Rail feet and hinge leaves are bolted through a 20 mm ABS deck with M8 screws. ABS creeps, so a tight screw would soon be loose. Design a liner for these holes that takes the clamp load.

On top sits either a 19 mm round rail foot or a flat hinge leaf. Underneath is a washer of 24 mm outside diameter. Both must seat level with the deck's faces. The deck can be bored and counterbored to suit; hinge bolts stand 34 mm apart at the closest.

Preload is about 12 kN. When the vehicle is hoisted, one foot may also see 1,100 N upward. The deck is painted after the liners are in, and works in sea water. We use 216 a year.

The liner must be stiffer than the deck and exactly as long as it is thick, so that the screw clamps metal. I turn it from stainless 316: 16 mm body, 20 mm long, with a 9 mm bore for the M8.

The loaded end has a 0.5 mm chamfer, which leaves 113 mm². At 12 kN that is 106 MPa, well below yield.

A flange of 30 x 3 mm lies in a counterbore, flush on top. It is wider than the 19 mm rail foot, so downward load spreads into the deck, and two flanges still fit at 34 mm pitch. An upward pull goes through the washer, which overlaps the deck round the body: 1,100 N over about 250 mm² is 4.5 MPa. The liner is bonded in and painted with the deck, but the seats of foot, leaf and washer must be masked on both faces: paint there would creep under the clamp load, and the screw would slacken after all.

The part in build123d (millimetres):

```python
"""Deck sleeve."""

from functools import cache
from build123d import *

DECK_T = 20
LINER_D, LINER_BORE, LINER_FLANGE = 16, 9, (30, 3)  # sleeves through the deck, bonded in flush and painted, take the preload of every rail foot and hinge bolt
INSERT_D = 14
INSERT_FLANGE = (24, 3)
UP = (Align.CENTER, Align.CENTER, Align.MIN)
CUT = Mode.SUBTRACT


def rod(d, z0, z1, mode=Mode.ADD):
    with Locations((0, 0, min(z0, z1))):
        Cylinder(d / 2, abs(z1 - z0), align=UP, mode=mode)


def rims(part, *rings):
    """The round edges on the z axis that have one of these (diameter, height)."""
    return [e for e in part.edges().filter_by(GeomType.CIRCLE) if any(abs(2 * e.radius - d) < 0.01 and (e.arc_center - Vector(0, 0, z)).length < 0.01 for d, z in rings)]


@cache
def make_deck_insert(d=INSERT_D, flange=INSERT_FLANGE, bore=8):
    with BuildPart() as insert:
        rod(flange[0], 0, -flange[1])
        rod(d, 0, -DECK_T)
        chamfer(rims(insert, (d, -DECK_T)), 0.5)
        rod(bore, 0, -DECK_T, CUT)
    return insert.part


result = make_deck_insert(LINER_D, LINER_FLANGE, LINER_BORE)
```
